A cleaning roller and the track wheels at its ends share one axle in a pool cleaner. From the machine's middle outward on each side, the hubs and wheels fill 162.5 to 210 mm and have hexagon bores 10.06 mm across flats, and then a bush with an 8.2 mm bore ends at 222.8 mm, beyond which a 1 mm shim and a clip must keep the axle in place. At rated torque one belt can put 4.5 N m into it, and each bush pushes back with up to 150 N, about 47 mm outside the belt; it turns at 55 rpm in chlorinated or salt water, the shop has only a saw and a small lathe for metal, and 24,000 are needed a year.

The bores ask for a hexagon, and hexagon bar is stock, so I saw 10 mm bar in stainless 316 and turn only the ends. A round shaft would need keys or flats, and there is no milling machine.

The bar is 454 mm long. From 210 mm outward each end is turned to a 7.96 mm journal, which leaves 0.24 mm of play in the bush. A groove 6 mm across and 0.8 mm wide takes a DIN 6799 E-clip just outside the shim. The hexagon's ends are coned at 45 degrees, so the moulded wheels find their way on.

In torsion I count only the 10 mm circle inside the hexagon: 4.5 N m gives 23 MPa. Bending at the belt is 150 N x 47 mm = 7 N m, and on the hexagon's 104 mm³ that is 68 MPa. Both are well within what this steel stands.

The model, in CadQuery:

```python
"""Axle. ."""

import math

import cadquery as cq

AXLE_AF, JOURNAL_D, WHEEL_OUT = 10, 8, 210
CLIP_Y, CLIP_GROOVE, AXLE_END = 223.9, (6, 0.8), 227  # groove for DIN 6799 - 6: diameter, width
HEX_LEAD = (4.6, 2.4)  # where the hexagon's lead-in starts, and its length out to a radius of 7


def turned(*profile):
    """A body of revolution about z through these (radius, z)."""
    return cq.Workplane("XZ").polyline(profile).close().revolve(360, (0, 0), (0, 1))


r, root, end = JOURNAL_D / 2 - 0.02, CLIP_GROOVE[0] / 2, CLIP_Y + CLIP_GROOVE[1]
half = [
    (7, WHEEL_OUT - HEX_LEAD[1]),
    (HEX_LEAD[0], WHEEL_OUT),
    (r, WHEEL_OUT),
    (r, CLIP_Y),
    (root, CLIP_Y),
    (root, end),
    (r, end),
    (r, AXLE_END - 0.5),
    (r - 0.5, AXLE_END),
    (0, AXLE_END),
]
axle = (
    cq.Workplane("XY")
    .polygon(6, AXLE_AF / math.cos(math.pi / 6))
    .extrude(AXLE_END, both=True)
    .intersect(turned(*[(x, -z) for x, z in half[::-1]], *half))
)

result = axle
```
